Two upright arms hold a tilting spray drum between them, and each needs a seat on top for the drum's bearing.
- Below: the end of a 25 mm square tube, 2 mm wall, with the seat centred on it.
- Above: a pillow block with a foot 100 mm long and 20 mm wide, held by two M8 through bolts 40 mm to either side of the arm's centre. The nuts go on from below, beside the arm.
- Load: 310 N at a bump, up or down. The seat must not visibly spring, or the drum's aim wanders.
- Outdoors, wet with spray.
- The shop needs 400 a year.

The bolts stand outside the arm, so the seat is a short double cantilever. A flat plate of S235 does it: 25 mm wide like the tube, so the weld runs flush on two sides, and 106 mm long, which leaves 13 mm beyond each bolt centre and carries the whole bearing foot.

Upward, each bolt pulls with 155 N at 27.5 mm from the arm's face. On 8 mm of thickness that is 4.3 N m over 267 mm³, or 16 MPa, and the end moves 0.005 mm. Stiffness is what the aim needs, and 8 mm also resists being drawn crooked by the weld.

It is laser cut with 9 mm bolt holes and 4 mm corners. The holes give half a millimetre each way to line up the two bearings.

The model, in CadQuery:

```python
"""Yoke cap."""

import cadquery as cq

CLEAR = {3: 3.4, 5: 5.5, 6: 6.6, 8: 9, 10: 11, 12: 13.5}  # clearance holes
SQUARE = (25, 25, 2, 3)
CAP_T = 8
PILLOW_BOLTS = 40


cap = (
    cq.Workplane("XY")
    .rect(SQUARE[0], 2 * PILLOW_BOLTS + 26)
    .extrude(CAP_T)
    .edges("|Z")
    .fillet(4)
    .cut(
        cq.Workplane("XY")
        .pushPoints([(0, -PILLOW_BOLTS), (0, PILLOW_BOLTS)])
        .circle(CLEAR[8] / 2)
        .extrude(CAP_T)
    )
)

result = cap
```
